This wall closes the front of a benchtop robot's base and ties its lengthwise members together. Positions are from the centre line and the wall's lower edge.

- The base is 620 mm wide and 100 mm high, including a 2.5 mm deck on top.
- Side walls: M6 threads at x ±289, z 16 and 83.
- Two 8 mm webs: M3 threads at x ±109, same heights.
- A screw's end-bearing block stands against the inside, with M6 threads at x ±47, z 34. The table can push it against the wall with 500 N.
- The deck is screwed down at x ±77, ±194 and ±302, 5 mm behind the front face.
- A 102 x 50 mm rating plate sits at x -190, z 46, on four M3 screws, 92 mm apart across and 40 mm apart in height.
- Nothing may stand proud of the front except the rating plate and its screws.
- Indoor bench use; 25 a year.

The wall is both a cover and a structural joint, so I mill it from 10 mm aluminium 6061-T6 plate. It is 97.5 mm high, which leaves 2.5 mm for the deck.

Ten millimetres takes M3 threads down into the top edge for the deck. It also sinks the heads of the screws that join it to its neighbours: countersunk M6 at the corners, counterbored M3 at the webs and counterbored M6 at the bearing block. The middle stays at full thickness, where the block's 500 N arrives.

Either side of it, a pocket of 150 x 70 mm is cut 6 mm deep from behind. The two save about 150 x 70 x 6 x 2 = 126 cm³, or 0.34 kg. The remaining 4 mm skin still holds the rating plate's M3 threads. Pocket corners have 6.5 mm radii for the cutter. The top-edge threads are drilled in a jig.

CAD program (build123d, mm):

```python
"""Front wall."""

from build123d import *

UP = (0, 0, 1)
REAR = (0, 1, 0)
FRONT = (0, -1, 0)
CUT = Mode.SUBTRACT


def pair(half, middle=0):
    return (middle - half, middle + half)


def grid(xs, ys, zs):
    """All points whose coordinates are these numbers or lists of numbers."""
    xs, ys, zs = (v if isinstance(v, (tuple, list)) else (v,) for v in (xs, ys, zs))
    return [(x, y, z) for x in xs for y in ys for z in zs]


PITCH = {3: 0.5, 4: 0.7, 5: 0.8, 6: 1, 10: 1.5}
CLEARANCE = {3: 3.4, 4: 4.5, 5: 5.5, 6: 6.6}
COUNTERBORE = {3: 6.5, 4: 8, 5: 10, 6: 11}
CAP_HEAD = {3: 5.5, 4: 7, 5: 8.5, 6: 10}
SINK = {m: m + 0.5 for m in CAP_HEAD}  # depth of a counterbore
POINT = 0.3  # height of a 118 degree drill point, in diameters
BASE_W = 620
BASE_H = 100
BASE_Z = 43
DECK_T = 2.5
WALL_T, WALL_H = 10, BASE_H - DECK_T
POCKET_R = 6.5
CORNER_X, WALL_SCREW_Z = 289, (16, 83)
SLOT_X = (99, 105)
WEB_T = 8  # lengthwise webs, just outside two slots in the deck
WEB_X = SLOT_X[1] + WEB_T / 2
DECK_EDGE_X, DECK_MID_X, DECK_CENTRE_X = 302, 194, 77
RATING_AT = (-190, 46)
RATING_SCREWS = grid(pair(46, RATING_AT[0]), 0, pair(20, RATING_AT[1]))
FRONT_POCKET_X, FRONT_SKIN = (122, 272), 4
PANEL_Z = (14, 84)
AXIS_H = 18
TAIL_SCREW_Y = 47
Y_SEAT_Z = 59


def facing(way, points):
    """Places at the points, each with its z pointing that way."""
    return [Location(Plane(p, z_dir=way)) for p in points]


def turned(profile):
    """A solid about z from its (radius, z) outline."""
    return Solid.revolve(Face(Wire.make_polygon([(r, 0, z) for r, z in profile])), 360, Axis.Z)


def rounded(xs, ys, radius=0):
    """A rectangle between two x and two y."""
    with BuildSketch() as shape:
        with Locations((sum(xs) / 2, sum(ys) / 2)):
            Rectangle(abs(xs[1] - xs[0]), abs(ys[1] - ys[0]))
        if radius:
            fillet(shape.vertices(), radius)
    return shape.sketch


def slab(xs, ys, zs, radius=0, mode=Mode.ADD):
    """Extrudes that rectangle between two z."""
    extrude(Plane.XY.offset(min(zs)) * rounded(xs, ys, radius), amount=abs(zs[1] - zs[0]), dir=UP, mode=mode)


def slab_y(xs, zs, ys, radius=0, mode=Mode.ADD):
    extrude(Plane.XZ.offset(-min(ys)) * rounded(xs, zs, radius), amount=abs(ys[1] - ys[0]), dir=REAR, mode=mode)


def bosses(way, points, profile, mode=Mode.ADD):
    with Locations(*facing(way, points)):
        add(turned(profile), mode=mode)


def holes(way, points, *steps):
    """Sinks a hole of (diameter, depth) steps at each point of a face that looks that way."""
    outline = [(d / 2, -depth) for d, depth in steps]
    bosses(way, points, [(0, 0), *outline] + ([(0, outline[-1][1])] if outline[-1][0] else []), CUT)


def drilled(way, points, d, depth):
    holes(way, points, (d, 0), (d, depth))


def tapped(way, points, m, depth):
    """A blind thread; its core hole runs three pitches deeper."""
    core, end = m - PITCH[m], depth + 3 * PITCH[m]
    holes(way, points, (m, 0), (m, depth), (core, depth), (core, end), (0, end + POINT * core))


def counterbored(way, points, m, depth):
    holes(way, points, (COUNTERBORE[m], 0), (COUNTERBORE[m], SINK[m]), (CLEARANCE[m], SINK[m]), (CLEARANCE[m], depth))


def countersunk(way, points, m, depth):
    """For ISO 10642 heads."""
    holes(way, points, (2.24 * m, 0), (CLEARANCE[m], (2.24 * m - CLEARANCE[m]) / 2), (CLEARANCE[m], depth))


WALL_CORNERS = grid(pair(CORNER_X), 0, WALL_SCREW_Z)
WALL_WEBS = grid(pair(WEB_X), 0, WALL_SCREW_Z)
WALL_TAIL = grid(pair(TAIL_SCREW_Y), 0, Y_SEAT_Z + AXIS_H - BASE_Z)


def end_wall():
    """What the front and rear walls share. The outer face lies on y = 0."""
    with BuildPart() as wall:
        slab(pair(BASE_W / 2), (0, WALL_T), (0, WALL_H))
        countersunk(FRONT, WALL_CORNERS, 6, WALL_T)
        counterbored(FRONT, WALL_WEBS, 3, WALL_T)
        tapped(UP, grid((*pair(DECK_CENTRE_X), *pair(DECK_MID_X), *pair(DECK_EDGE_X)), WALL_T / 2, WALL_H), 3, 7)
    return wall.part


with BuildPart() as wall:
    add(end_wall())
    for side in (-1, 1):
        slab_y([side * x for x in FRONT_POCKET_X], PANEL_Z, (FRONT_SKIN, WALL_T), POCKET_R, CUT)
    counterbored(FRONT, WALL_TAIL, 6, WALL_T)
    drilled(FRONT, RATING_SCREWS, 3, FRONT_SKIN)

result = wall.part
```
